On the tail of a servo motor's shaft, the resolver's rotor must stand 8 mm behind the rear bearing and turn with the shaft at up to 5,300 rpm, in both directions. Taking the bearing's rear face as datum, its inner ring is 15 mm in the bore and 21.4 mm outside, the tail is 11.97 mm across and begins 0.5 mm in front of that face, the rotor has a 12 mm bore and runs 0.3 mm from its stator, and an M12 × 1 nut behind it presses the whole row together. A fixed housing lip of 26 mm bore surrounds the place; 3,000 pieces are needed a year.

The nut's force has to reach the bearing's inner ring and touch nothing that stands still. A plain steel sleeve does that: 12 mm bore, 19 mm outside and 8 mm long.

At 19 mm it stays within the inner ring's 21.4 mm and clears the fixed lip by 3.5 mm all round. The ring's own bore corner is rounded by at least 0.6 mm, so after the sleeve's 0.3 mm edge chamfers the two meet from 16.2 to 18.4 mm at most, which is still a full annulus.

It is turned from free-cutting bar and parted off, then faced so that both ends are parallel. That matters more than the diameter: a wedge-shaped sleeve would bend the tail when the nut is tightened and use up part of the rotor's 0.3 mm gap. The chamfers keep burrs off the clamped faces.

The part in CadQuery (millimetres):

```python
"""Resolver spacer."""

import cadquery as cq

EDGE_BREAK = 0.3
TAIL_D = 12
REAR_BEARING = (15, 35, 11, 21.4)  # 6202
REAR_BEARING_AT = 104
RESOLVER_AT, RESOLVER_L = 122, 25
RESOLVER_ROTOR_L = 24
SPACER_D, SPACER_BORE = 19, TAIL_D
SPACER_AT = REAR_BEARING_AT + REAR_BEARING[2]
SPACER_L = RESOLVER_AT + RESOLVER_L - RESOLVER_ROTOR_L - SPACER_AT

spacer = (
    cq.Workplane("XY")
    .circle(SPACER_D / 2)
    .circle(SPACER_BORE / 2)
    .extrude(SPACER_L)
    .faces("<Z or >Z")
    .edges()
    .chamfer(EDGE_BREAK)
)

result = spacer
```
